A compound gear in a model servo consists of a steel wheel and this pinion, which is also the gear's bearing.

- Runs greased on a fixed, hardened pin of Ø2.00 mm, at about 700 rpm.
- Drives a hardened wheel of 35 teeth, module 0.4, 20°, shift -0.4, at 9.0 mm centres.
- Carries its own wheel on a web 1.5 mm thick, pressed on from below against a shoulder. The hole will be made to suit the pinion.
- From that shoulder, the driven wheel lies between 0.45 and 2.45 mm above. A fixed boss is 1.60 mm below, and a fixed bush 2.65 mm above.
- Torque 0.13 N m at stall, in both directions.
- Teeth and wheel seat true to the bore within 0.02 mm.
- 50,000 a year.

Module and centres leave 10 teeth. Unshifted, these would be undercut, so they get a shift of +0.4. The root is then 3.32 mm across and leaves 0.65 mm of wall round the pin.

The driven wheel is hardened and the flank pressure is some 1,540 MPa at stall, so the pinion is 16MnCr5: turned, reamed, hobbed and case-hardened.

The teeth run the full length. Below the shoulder they are turned down and ground to 4.20 mm, and become the seat for the wheel. One hobbing pass makes both, and the wheel can be keyed on the same teeth.

The bore is reamed to 2.03 mm before hardening. It needs that room because pressing the wheel on closes it slightly, by an estimated 0.01 mm.

The seat is 1.55 mm long, 0.05 mm more than the web, so the pinion and not the wheel rubs on the boss. With 2.5 mm of teeth above, 0.2 mm of end play remains.

The model, in CadQuery:

```python
"""Second pinion."""

import math
import cadquery as cq


class Teeth:
    def __init__(self, module, count, shift, backlash, topping=0, angle=20):
        self.module = module
        self.count = count
        self.shift = shift
        self.backlash = backlash
        self.topping = topping
        self.angle = angle


PINION_2 = Teeth(0.4, 10, 0.4, 0.01)
PINION_2_L = 2.5
SPIGOT_2_D = 4.2
HAT_WEB = 1.5
SPIGOT_PROUD = 0.05
FAST_GEAR_BORE = 2.03


def polar(r, angle):
    return r * math.cos(math.radians(angle)), r * math.sin(math.radians(angle))


def turned(outline):
    """A solid of revolution about the Z axis, from its (radius, z) outline."""
    return cq.Workplane("XZ").polyline(outline).close().revolve(360, (0, 0, 0), (0, 1, 0))


def tip_d(teeth):
    return teeth.module * (teeth.count + 2 + 2 * teeth.shift) - teeth.topping


def root_d(teeth):
    return teeth.module * (teeth.count - 2.5 + 2 * teeth.shift)


def half_tooth(teeth, r):
    """Half the angle that an involute tooth takes up at radius r."""
    pitch_r, alpha = teeth.module * teeth.count / 2, math.radians(teeth.angle)
    thick = teeth.module * (math.pi / 2 + 2 * teeth.shift * math.tan(alpha)) - teeth.backlash
    here = math.acos(min(pitch_r * math.cos(alpha) / r, 1))
    return math.degrees(thick / (2 * pitch_r) + math.tan(alpha) - alpha - math.tan(here) + here)


def gear_plan(teeth, outside, z):
    """Involute teeth with round roots, drawn at height z; one tooth points along +x."""
    tip, root, pitch = outside / 2, root_d(teeth) / 2, 360 / teeth.count
    foot = root + 0.2 * teeth.module
    start = teeth.module * teeth.count / 2 * math.cos(math.radians(teeth.angle))
    flank = [(r, half_tooth(teeth, r)) for r in (start + (tip - start) * (k / 5) ** 1.5 for k in range(6))]
    foot_angle = flank[0][1]
    plan = cq.Workplane("XY", origin=(0, 0, z)).moveTo(*polar(foot, -foot_angle))
    for k in range(teeth.count):
        middle = k * pitch
        rise = [polar(r, middle - a) for r, a in flank]
        fall = [polar(r, middle + a) for r, a in reversed(flank)]
        plan = (
            plan.lineTo(*rise[0])
            .spline(rise[1:], includeCurrent=True)
            .threePointArc(polar(tip, middle), fall[0])
            .spline(fall[1:], includeCurrent=True)
            .lineTo(*polar(foot, middle + foot_angle))
            .threePointArc(polar(root, middle + pitch / 2), polar(foot, middle + pitch - foot_angle))
        )
    return plan.close()


def pinion_outline(teeth, length, spigot_d, spigot_l):
    """The turned outline of a pinion, from the spigot's end; the shoulder is at z = 0."""
    spigot, tip = spigot_d / 2, tip_d(teeth) / 2
    return [(spigot - 0.12, -spigot_l), (spigot, -spigot_l + 0.3), (spigot, 0), (tip, 0), (tip, length - 0.2), (tip - 0.2, length)]


teeth = PINION_2
length = PINION_2_L
spigot_d = SPIGOT_2_D
wheel_t = HAT_WEB
bore = FAST_GEAR_BORE

spigot_l = wheel_t + SPIGOT_PROUD
blank = turned([(bore / 2, -spigot_l), *pinion_outline(teeth, length, spigot_d, spigot_l), (bore / 2, length)])

result = gear_plan(teeth, tip_d(teeth) + 0.02, -spigot_l).extrude(spigot_l + length).intersect(blank)
```
